A remote's coin cell must stay out of children's reach: UL 4200A accepts a cover that needs a tool and keeps its fastener. This is that cover, 200,000 a year.

Datum: the case's centre on its seam; x right, z towards the keys. The case is 55.5 × 30.5 mm with round ends, 12 thick, with edges of radius 5. The cover forms the back from x 2 rightward. The fixed back ends at x 1.95, and its inner face is at z −4.8. The front shell's inside at the seam is 53.1 × 28.1, and it holds a brass M1.6 insert at (23.9, 0), from z 1.2 to 4.2.

The CR2032 (20 × 3.2) is centred at (10.8, 0) below z 0 and slides out towards +x. A 4 mm wide strip of its clip runs along y 0 at z −3.75, from x 0.35. The circuit board, 50.3 × 25.3 with round ends, lies from z 0 to 1.2 and is notched for the door's screw. A screw boss of the fixed back, 6.1 across, stands at (−1.2, −10).

One end hooks and the other is screwed, so a single fastener holds the door. It is ABS, from a plain two-part tool. Two tongues, 3.8 wide and 1.1 thick, reach 2.6 mm under the fixed back. They sit at y ±4.7, which clears the clip's strip by 0.8 mm and the back's screw boss by 0.4 mm, and their tips are bevelled so that the door swings in. A lip round the rest of the edge enters the front shell.

The screw is an M1.6 × 7 with a 1.1 mm waist. It passes a 1.7 mm hole in a floor 1 mm thick. On the inner side, a washer on the waist lies in a 3.2 mm counterbore and can't pass the hole, so the loosened screw stays in the door. Its 2.8 mm of thread lies wholly in the insert.

The counterbore runs on up through the lip's top at z 1.1, which leaves the lip 0.6 mm thick there. If it ended at z 0, the lip would overhang it by 0.2 mm, and the core couldn't draw out.

The screw's boss is 5.6 mm across and stands 0.3 mm from the cell's edge, so it also bars the cell's way out while the door is shut.

CAD program (CadQuery, mm):

```python
"""Remote door. Two tongues hook under the back, and a captive screw holds the far end, where its boss also bars the coin's way out (UL 4200A)"""

import math
import cadquery as cq

DRAFT = 0.7
PLAY = 0.1
HEAD_BORE_D = 3.6
HEAD_BOSS_D = 5.6
REMOTE_L, REMOTE_H, REMOTE_T, REMOTE_EDGE = 55.5, 30.5, 12, 5
DOOR_X = 2
REMOTE_WALL = 1.2
REMOTE_LIP = 1.15
DOOR_SCREW, DOOR_FLOOR, TONGUE_Y, TONGUE_W, TONGUE_L, TONGUE_T = (23.9, 0), (-3, -2), 4.7, 3.8, 2.6, 1.1
CAPTIVE_D = 1.6
RETAINER = (1.2, 3, 0.3)


def slope(length):
    return abs(length) * math.tan(math.radians(DRAFT))


def rod(at, d, z0, z1):
    """A straight round along Z."""
    return cq.Workplane("XY", origin=(*at, z0)).circle(d / 2).extrude(z1 - z0)


def post(at, d, tip, root):
    """A drafted round along Z: d at its tip, wider at its root."""
    cone = cq.Solid.makeCone(d / 2, d / 2 + slope(root - tip), abs(root - tip), cq.Vector(*at, tip), cq.Vector(0, 0, root - tip))
    return cq.Workplane(obj=cone)


def brick(x0, x1, y0, y1, z0, z1):
    return cq.Workplane("XY", origin=(x0, y0, z0)).box(x1 - x0, y1 - y0, z1 - z0, centered=False)


def tapered(w, h, *levels):
    """An oval through levels (z, growth)."""
    wires = [cq.Workplane("XY", origin=(0, 0, z)).slot2D(w + 2 * g, h + 2 * g).val() for z, g in levels]
    return cq.Workplane(obj=cq.Solid.makeLoft(wires, True))


def pebble(inset):
    return (
        cq.Workplane("XY", origin=(0, 0, inset - REMOTE_T / 2))
        .slot2D(REMOTE_L - 2 * inset, REMOTE_H - 2 * inset)
        .extrude(REMOTE_T - 2 * inset)
        .faces("|Z")
        .edges()
        .fillet(REMOTE_EDGE - inset)
    )


def remote_tray(x0, x1):
    """A length of the remote's back, with the lip that locates it in the front"""
    lip = REMOTE_WALL + 0.05
    cavity = pebble(REMOTE_WALL).intersect(
        tapered(REMOTE_L, REMOTE_H, (-REMOTE_T / 2, -lip - REMOTE_LIP - 0.1), (2, -lip - REMOTE_LIP))
    )
    return (
        pebble(0)
        .intersect(brick(-REMOTE_L, REMOTE_L, -20, 20, -9, 0))
        .union(tapered(REMOTE_L, REMOTE_H, (-0.5, -lip), (0.1, -lip), (1.1, -lip - 0.35)))
        .cut(cavity)
        .intersect(brick(x0, x1, -20, 20, -9, 9))
    )


tip, root, under = DOOR_X - TONGUE_L, DOOR_X + 0.05, REMOTE_WALL - REMOTE_T / 2 + 0.05
door = remote_tray(root, REMOTE_L)
for y in (-TONGUE_Y, TONGUE_Y):
    tongue = (
        cq.Workplane("XZ", origin=(0, y, 0))
        .polyline([
            (tip, under + 0.3),
            (tip + 0.8, under),
            (root, under),
            (root, under - 0.3),
            (root + 4, under - 0.3),
            (root + 2, under + TONGUE_T),
            (tip, under + TONGUE_T),
        ])
        .close()
        .extrude(TONGUE_W / 2, both=True)
    )
    door = door.union(tongue)
door = door.union(post(DOOR_SCREW, HEAD_BOSS_D, 0, -REMOTE_T).intersect(pebble(REMOTE_WALL / 2)))
# A washer on the screw's waist lies in the counterbore, and keeps the screw in the door. The counterbore runs out through the lip, so that its core draws
door = (
    door.cut(post(DOOR_SCREW, HEAD_BORE_D, DOOR_FLOOR[0], -REMOTE_T))
    .cut(rod(DOOR_SCREW, CAPTIVE_D + PLAY, *DOOR_FLOOR))
    .cut(post(DOOR_SCREW, RETAINER[1] + 2 * PLAY, DOOR_FLOOR[1], 2))
)

result = door
```
